Design the hinge pin for a hand-slewed crane jib; each crane has two and 60 cranes are built a year. The pin enters a 20 mm plate through a 30 mm bore, and measured from that plate's outer face its lined bush, bore 30.06 mm, lies between 23 and 39 mm. The bush loads it sideways with 10 kN while turning slowly through 270°, and two M8 threads in the plate, 25 mm either side of the axis, are there to hold it in a dry hall.

C45 bar, turned with its flange in one piece, gives a pin that cannot fall out or turn with the bush.

The journal is ground to 29.96 mm, which leaves 0.1 mm in the bush. It keeps its full diameter for 40 mm, just past the bush's end at 39, and then tapers over 2 mm to find the bore during assembly.

Bush pressure is 10 kN / (30 × 16) = 21 MPa. The load's centre stands 11 mm off the plate, so bending is 110 Nm, or 41 MPa in a 30 mm pin.

The flange is 70 mm across and 6 mm thick. That supports the whole head of each M8 screw and leaves 5.5 mm outside the 9 mm holes. The pin is zinc-plated with the journal masked, so plating does not change the running fit.

CAD program (build123d, mm):

```python
"""Pivot pin."""

from build123d import *

CLEAR = {3: 3.4, 4: 4.5, 5: 5.5, 6: 6.6, 8: 9, 16: 16.5, 20: 22}
PIVOT_D, PIVOT_PLAY, PIVOT_L, PIVOT_FLANGE_D, PIVOT_FLANGE_T = 30, 0.04, 42, 70, 6
PIVOT_SCREWS = [(-25, 0), (25, 0)]
PIVOT_PIN = [(0, -PIVOT_FLANGE_T), (PIVOT_FLANGE_D - 2, -PIVOT_FLANGE_T), (PIVOT_FLANGE_D, 1 - PIVOT_FLANGE_T), (PIVOT_FLANGE_D, 0), (PIVOT_D - PIVOT_PLAY, 0), (PIVOT_D - PIVOT_PLAY, PIVOT_L - 2), (PIVOT_D - 2, PIVOT_L), (0, PIVOT_L)]
Z = Vector(0, 0, 1)
ON = (Align.CENTER, Align.CENTER, Align.MIN)
CUT = Mode.SUBTRACT


def outline(points, plane=Plane.XY):
    """A closed outline; a third number rounds that corner."""
    with BuildSketch(plane) as sketch:
        with BuildLine():
            Polyline(*[p[:2] for p in points], close=True)
        make_face()
        for x, y, radius in (p for p in points if len(p) == 3):
            fillet(sketch.vertices().sort_by_distance((x, y, 0))[0], radius)
    return sketch.sketch


def half_section(points):
    return outline([(d / 2, *rest) for d, *rest in points], Plane.XZ)


def level(spots, z, about=(0, 0)):
    return [(about[0] + x, about[1] + y, z) for x, y in spots]


def bosses(spots, way, diameter, length, mode=Mode.ADD):
    with Locations(*[Plane(spot, z_dir=way).location for spot in spots]):
        Cylinder(diameter / 2, length, align=ON, mode=mode)


def holes(spots, way, diameter, depth):
    bosses(spots, way, diameter, depth, CUT)


with BuildPart() as pin:
    revolve(half_section(PIVOT_PIN), Axis.Z)
    holes(level(PIVOT_SCREWS, 0), -Z, CLEAR[8], PIVOT_FLANGE_T)

result = pin.part
```
